Over each rail of a robot floor track, two folded covers of 3 mm sheet meet end to end with a 1 mm gap, and this piece keeps their tops level there. From the middle of the gap, each cover has two 5.5 mm holes for M4 screws, 16.5 mm along and 14.5 mm to either side. The covers' free lip is 29 mm from that middle on one side, and their upright wall 35 mm on the other. A carriage passes 11 mm below the covers' undersides, and no hand can reach in there once they are on. Yearly quantity: 600.

Since nobody can hold a nut underneath, the piece carries the threads itself and the screws come from above. A flat plate of 4 mm S235 gives a full-depth M4 thread and leaves 7 mm over the carriage.

An M4 x 6 screw passes the 3 mm cover and ends inside the plate, so nothing sticks out below. The covers' 5.5 mm holes leave 0.75 mm each way to line up the two ends.

The plate is 54 x 60 mm. It stops 2 mm short of the lip, so it stays out of sight, and 8 mm short of the wall, clear of the fold. Corners are rounded to 3 mm. It is laser-cut, tapped, tumbled and painted.

The part in FreeCAD (millimetres):

```python
"""Cover joiner."""

import FreeCAD as App
import Part
from FreeCAD import Vector

SIDES = (-1, 1)  # left and right, or near and far


def row(count, pitch, middle=0):
    return [middle + (k - (count - 1) / 2) * pitch for k in range(count)]


COVER_GAP = 1
COVER_SCREW_PITCH = 29
COVER_SCREW_IN = 16
TAB_W, TAB_L, TAB_T = 54, 30, 4
TAB_HOLES = [(x, COVER_SCREW_IN + COVER_GAP / 2) for x in row(2, COVER_SCREW_PITCH)]
JOINER_HOLES = [(x, j * y) for j in SIDES for x, y in TAB_HOLES]


def holes(shape, points, d, depth, z):
    """Holes that start at height z and run down."""
    return shape.cut([Part.makeCylinder(d / 2, depth, Vector(x, y, z - depth)) for x, y in points])


joiner = Part.makeBox(TAB_W, 2 * TAB_L, TAB_T, Vector(-TAB_W / 2, -TAB_L, 0))
corners = [
    e
    for e in joiner.Edges
    if e.BoundBox.ZLength > TAB_T / 2
]
joiner = joiner.makeFillet(3, corners)
joiner = holes(joiner, JOINER_HOLES, 4, TAB_T, TAB_T)

result = joiner
Part.show(result)
```
